Behind the brush roller of a robot vacuum cleaner, a strip of bristles drags on the floor and stops dirt from escaping. This part holds the strip against a flat underside 10 mm above the floor, and lets a worn strip be replaced.

Measure x from the robot's centreline and y rearward from the rear edge of the strip's bead. The strip runs from x −73 to 77. It is 0.8 mm thick and leans forward and down; the bead along its rear edge is 1.4 wide and 1.45 deep. Pilot holes for 2.2 mm screws, with heads 4.2 wide and 1.8 high, lie at y 3.1 and x ±21.3 and ±63.9. The flat runs from x −78 to 85 and from y −4.6 to 10.5. Behind y −1.4 it is hollow between x ±69.2, and only the bosses of the four screws, 4.8 across, come down to its level there. Nothing should hang more than 4 mm below it, since the robot crosses door sills. One per robot, 300,000 a year.

The clamp is a long, thin bar, and the strip can only pull out forward. So the bar grips the bead and does not rely on friction: a groove 1.6 mm wide and 1.45 deep takes the bead, and a step 0.8 mm deep in front of it takes the sheet. Both are 0.4 mm longer than the strip.

It is moulded in ABS, which costs little at this size and survives scraping. The bar measures 159.7 × 13.2 mm and is 2.4 thick, which leaves 0.95 mm under the bead's groove. Its edges slope by 20°.

The four screws stand close behind the bead, where the pull acts. Their heads sit in 1.3 mm counterbores with 1.1 mm of plastic beneath. A deeper counterbore would thin that seat, so the heads stand 0.5 mm proud and the lowest point is 2.9 mm below the flat, within the 4 allowed.

The model, in FreeCAD:

```python
"""Strip clamp, drawn as it sits in the robot: the rear edge of the strip's bead is at y = 53.4, the floor at z = 0 and the flat at z = 10."""

import math

import FreeCAD as App
import Part
from FreeCAD import Vector

SMALL = dict(head=4.2, clear=2.5)
CLEARANCE = 10
GUARD = (-78.7, 85.2, 1, 63.9, 2.5)
CLAMP_SCREWS = [(x * 42.6, 56.5) for x in (-1.5, -0.5, 0.5, 1.5)]
CLAMP_Z = 7.6


def plate(x0, x1, y0, y1, z, radius, grow=0):
    """Outline of a rounded rectangle at the level z."""
    x0, x1, y0, y1, r = x0 - grow, x1 + grow, y0 - grow, y1 + grow, radius + grow
    corners = [(x1 - r, y0 + r, -90), (x1 - r, y1 - r, 0), (x0 + r, y1 - r, 90), (x0 + r, y0 + r, 180)]
    arcs = []
    for cx, cy, start in corners:
        angles = [math.radians(start + a) for a in (0, 45, 90)]
        arcs.append([Vector(cx + r * math.cos(a), cy + r * math.sin(a), z) for a in angles])
    edges = []
    for i, points in enumerate(arcs):
        edges.append(Part.Arc(*points).toShape())
        edges.append(Part.LineSegment(points[2], arcs[(i + 1) % 4][0]).toShape())
    return Part.Wire(edges)


def block(x0, x1, y0, y1, z0, z1):
    return Part.makeBox(x1 - x0, y1 - y0, z1 - z0, Vector(x0, y0, z0))


def holes(diameter, places, start, end):
    return [Part.makeCylinder(diameter / 2, end - start, Vector(x, y, start)) for x, y in places]


STRIP_BACK = (49.4, 53.4, 0.8)
STRIP_BEAD = (1.4, 1.45)
FLOOR_STRIP_X = (-73, 77)


def make_strip_clamp():
    outline = (GUARD[0] + 1, GUARD[1] - 3.2, STRIP_BACK[0] + 1, GUARD[3] - 0.3)
    inset = (CLEARANCE - CLAMP_Z) * math.tan(math.radians(20))
    body = Part.makeLoft([plate(*outline, CLAMP_Z, 1.5, -inset), plate(*outline, CLEARANCE, 1.5)], True, True)

    x0, x1 = FLOOR_STRIP_X[0] - 0.2, FLOOR_STRIP_X[1] + 0.2
    back = STRIP_BACK[1] + 0.1
    pockets = [
        block(x0, x1, 40, back, CLEARANCE - STRIP_BACK[2], CLEARANCE),
        block(x0, x1, STRIP_BACK[1] - STRIP_BEAD[0] - 0.1, back, CLEARANCE - STRIP_BEAD[1], CLEARANCE),
    ]
    pockets += holes(SMALL["clear"], CLAMP_SCREWS, CLAMP_Z, CLEARANCE)
    pockets += holes(SMALL["head"] + 0.6, CLAMP_SCREWS, CLAMP_Z, CLAMP_Z + 1.3)
    for pocket in pockets:
        body = body.cut(pocket)
    return body.removeSplitter()


result = make_strip_clamp()
Part.show(result)
```
